This part carries one side of a forklift's tubular bumper and lets the whole bumper come off for repair. Take x rearward from the front axle and z up from the floor.

It sits on the outer face of a 20 mm steel side plate, 625 mm from the truck's centre line, which starts at z = 120 and may be tapped M8 anywhere between x = 210 and 1,390. The bumper is a 28 mm steel tube that runs lengthwise at z = 122, from x = 280 rearward, and is joined to your part's outer face. Tube included, nothing may stand more than 670 mm from the centre line.

Expect knocks of 2 kN, rain, and hands and legs brushing past. Yearly need: 300.

The tube has to be welded, yet the bumper must come off, so the strip is the welded half of a screwed joint. It is S235, laser-cut from 8 mm plate and painted together with the tube. With 8 mm the tube's outside is at 625 + 8 + 28 = 661 mm, inside the 670 mm allowed.

It is 50 mm high, from z = 112 to 162. The tube covers it up to z = 136, so the screws sit at z = 149, where a 14 mm head clears the tube by 6 mm. Five 9 mm holes for M8 screws, 264 mm apart, spread a knock over the strip's 1,092 mm length.

The corners have a 4 mm radius, and both faces get a 0.5 mm chamfer because people brush past. The strip is the same from either face, so one cut part serves both sides.

The model, in build123d:

```python
"""Bumper strip. x and z are the truck's; y runs through the strip's thickness from 0, not from the truck's centre line."""

from math import radians, sin, tan
from build123d import *

EDGE_BREAK = 0.5  # the chamfer on cut edges that a hand can meet
STRIP_T, STRIP_Z = 8, (112, 162)
STRIP_SCREWS = [(286 + 264 * k, 149) for k in range(5)]
X = Vector(1, 0, 0)
Y = Vector(0, 1, 0)
CUT = Mode.SUBTRACT
CLEAR = {3: 3.4, 4: 4.5, 5: 5.5, 6: 6.6, 8: 9, 10: 11, 12: 13.5, 16: 17.5}


def outline(corners):
    """A face through corners (u, v), or (u, v, radius) where they are rounded."""
    spans, edges = [], []
    for k, (u, v, *radius) in enumerate(corners):
        here = Vector(u, v)
        if radius:
            a, b = ((Vector(*corners[n % len(corners)][:2]) - here).normalized() for n in (k - 1, k + 1))
            r, half = radius[0], radians(a.get_angle(b)) / 2
            spans.append((here + a * (r / tan(half)), here + (a + b).normalized() * (r / sin(half) - r), here + b * (r / tan(half))))
        else:
            spans.append((here,))
    for span, following in zip(spans, spans[1:] + spans[:1]):
        if len(span) == 3:
            edges.append(Edge.make_three_point_arc(*span))
        if (following[0] - span[-1]).length > 1e-5:
            edges.append(Edge.make_line(span[-1], following[0]))
    return Face(Wire(edges))


def rectangle(us, vs, r=0):
    return outline([(u, v, r) if r else (u, v) for u, v in ((us[0], vs[0]), (us[1], vs[0]), (us[1], vs[1]), (us[0], vs[1]))])


def plane_across(axis, place=0):
    return Plane.YZ.offset(place) if axis is X else Plane.XZ.offset(-place) if axis is Y else Plane.XY.offset(place)


def plate(sketch, axis, ends, mode=Mode.ADD):
    faces = sketch if isinstance(sketch, list) else [sketch]
    extrude([plane_across(axis, min(ends)) * face for face in faces], amount=abs(ends[1] - ends[0]), dir=axis, mode=mode)


def rounds(spots, d, axis, ends, mode=Mode.ADD):
    plate([Pos(*spot) * Face(Wire.make_circle(d / 2)) for spot in spots], axis, ends, mode)


def holes(spots, d, axis, ends):
    rounds(spots, d, axis, ends, CUT)


def break_edges(edges, size):
    """A size of 0 leaves them as cut."""
    if size:
        chamfer(edges, size)


edge_break = EDGE_BREAK

with BuildPart() as p:
    plate(rectangle((STRIP_SCREWS[0][0] - 14, STRIP_SCREWS[-1][0] + 22), STRIP_Z, 4), Y, (0, STRIP_T))
    break_edges(p.edges().filter_by(Plane.XZ), edge_break)
    holes(STRIP_SCREWS, CLEAR[8], Y, (0, STRIP_T))

result = p.part
```
